- Joins a universal joint to a strut that swivels about its own axis. Datum: the joint's centre, with z along the strut.
- Joint side: a 13 mm wide block, and a 3 mm dowel along x on which this part turns 50 degrees each way. The opposing fork's arms reach 10 mm out and 4.5 mm past the centre.
- Strut side: a sealed bearing, 22 mm outside and 11 mm long, from z = 30 to 41, held by a 22 × 1 bore circlip. A rubber washer 1.6 mm thick follows the clip in half of them.
- The shaft's end and its clip need 14 mm across, back to z = 27.5.
- In that same half, a 4 × 20 mm stop pin stands 15 mm off the axis, 45 degrees from x toward y, and reaches z = 56.5.
- Load 110 N along z. 24 a year.

The bearing's seat decides the process: I turn it and the neck from aluminium bar, then mill the yoke and ream the stop pin's hole.

The yoke is 20 mm across with a 13.1 mm gap. The fork's arm corners swing at √(10² + 4.5²) = 11 mm, so I cut the throat to 12 mm. Each arm is 3.45 mm thick at the dowel, and 110 N presses there with 110/(2 × 3.45 × 3) = 5 MPa.

The seat is 21.99 mm for a light press, with a shoulder at z = 30 and a 23 mm groove for the clip. Behind it an 18 mm relief goes down to z = 25 and clears the shaft's end. The front face lies at z = 44, just beyond the washer.

The body is 38 mm across because of the stop pin: its hole reaches 17 mm from the axis, and 2 mm of metal remains outside. Inside, 1.5 mm remains to the clip's groove.

The model, in FreeCAD:

```python
"""Hub."""

import math

import FreeCAD as App
import Part
from FreeCAD import Vector

SHEET = 3  # the plate under the opposing fork
EDGE_BREAK, SMALL_BREAK = 0.5, 0.3
JOINT_H = 25
FORK_W, ARM_W, FORK_GAP, FORK_THROAT, FORK_SHOULDER = 20, 9, 13.1, 12, 13
FORK_H = JOINT_H - SHEET / 2
DOWEL_HOLE = 3.1
DOWEL_GRIP = 0.02
HUB_D, HUB_BACK, HUB_FRONT = 38, 19, 44
BEARING_D = 22
BEARING_W = 11
BEARING_Z, BEARING_GRIP = 30, 0.01
HUB_RELIEF_D, HUB_RELIEF_Z = 18, 25
BORE_CLIP = dict(groove=23, slot=1.1)  # DIN 472 22 x 1
STOP_PIN_D = 4
STOP_HOLE_DEPTH = 8
STOP_R = 15
STOP_AT = 45


def polar(radius, degrees, z=0):
    return Vector(radius * math.cos(math.radians(degrees)), radius * math.sin(math.radians(degrees)), z)


def rims(part, d, *heights):
    """The circular edges of that diameter at those heights."""
    return [e for e in part.Edges if isinstance(e.Curve, Part.Circle) and abs(2 * e.Curve.Radius - d) < 1e-3 and any(abs(e.Curve.Center.z - z) < 1e-3 for z in heights)]


def arm_outline(x, base):
    """A yoke seen along its pin: the round-ended arm, its shoulders, and the body up to base."""
    r, half = ARM_W / 2, FORK_W / 2
    shoulder_r = half - r
    low = FORK_SHOULDER - shoulder_r
    wide = half + shoulder_r  # the shoulder arcs run on past the round body, which trims them
    outline = [
        Part.Arc(Vector(x, -r, 0), Vector(x, 0, -r), Vector(x, r, 0)),
        Part.LineSegment(Vector(x, r, 0), Vector(x, r, low)),
        Part.Arc(Vector(x, r, low), Vector(x, half, FORK_SHOULDER), Vector(x, wide, low)),
        Part.LineSegment(Vector(x, wide, low), Vector(x, wide, base)),
        Part.LineSegment(Vector(x, wide, base), Vector(x, -wide, base)),
        Part.LineSegment(Vector(x, -wide, base), Vector(x, -wide, low)),
        Part.Arc(Vector(x, -wide, low), Vector(x, -half, FORK_SHOULDER), Vector(x, -r, low)),
        Part.LineSegment(Vector(x, -r, low), Vector(x, -r, 0)),
    ]
    return Part.Face(Part.Wire([curve.toShape() for curve in outline]))


def countersunk_hole(radius, sink_radius, depth, position, direction):
    """A drill with a 90 degree countersink, starting 1 mm above the surface."""
    start = position - direction
    drill = Part.makeCylinder(radius, depth + 1, start, direction)
    sink = Part.makeCone(sink_radius + 1, 0, sink_radius + 1, start, direction)
    return drill.fuse(sink)


def make_hub():
    hub = arm_outline(-FORK_W, HUB_BACK).extrude(Vector(2 * FORK_W, 0, 0))
    hub = hub.common(Part.makeCylinder(FORK_W / 2, 2 * HUB_BACK, Vector(0, 0, -HUB_BACK)))
    hub = hub.cut(Part.makeBox(FORK_GAP, 2 * FORK_W, FORK_H, Vector(-FORK_GAP / 2, -FORK_W, FORK_THROAT - FORK_H)))
    hub = hub.cut(countersunk_hole(DOWEL_HOLE / 2, DOWEL_HOLE / 2 + EDGE_BREAK, 2 * FORK_W, Vector(FORK_W / 2, 0, 0), Vector(-1, 0, 0)))
    hub = hub.fuse(Part.makeCylinder(HUB_D / 2, HUB_FRONT - HUB_BACK, Vector(0, 0, HUB_BACK))).removeSplitter()
    hub = hub.cut(Part.makeCylinder(HUB_RELIEF_D / 2, HUB_FRONT - HUB_RELIEF_Z, Vector(0, 0, HUB_RELIEF_Z)))
    hub = hub.cut(Part.makeCylinder((BEARING_D - BEARING_GRIP) / 2, HUB_FRONT - BEARING_Z, Vector(0, 0, BEARING_Z)))
    hub = hub.cut(Part.makeCylinder(BORE_CLIP["groove"] / 2, BORE_CLIP["slot"], Vector(0, 0, BEARING_Z + BEARING_W)))
    hub = hub.removeSplitter()
    hub = hub.makeChamfer(2 * EDGE_BREAK, rims(hub, HUB_D, HUB_BACK, HUB_FRONT))
    hub = hub.makeChamfer(EDGE_BREAK, rims(hub, BEARING_D - BEARING_GRIP, HUB_FRONT))
    # stays empty in the half without a stop pin
    hub = hub.cut(countersunk_hole((STOP_PIN_D - DOWEL_GRIP) / 2, STOP_PIN_D / 2 + SMALL_BREAK, STOP_HOLE_DEPTH, polar(STOP_R, STOP_AT, HUB_FRONT), Vector(0, 0, -1)))
    return hub


result = make_hub()
Part.show(result)
```
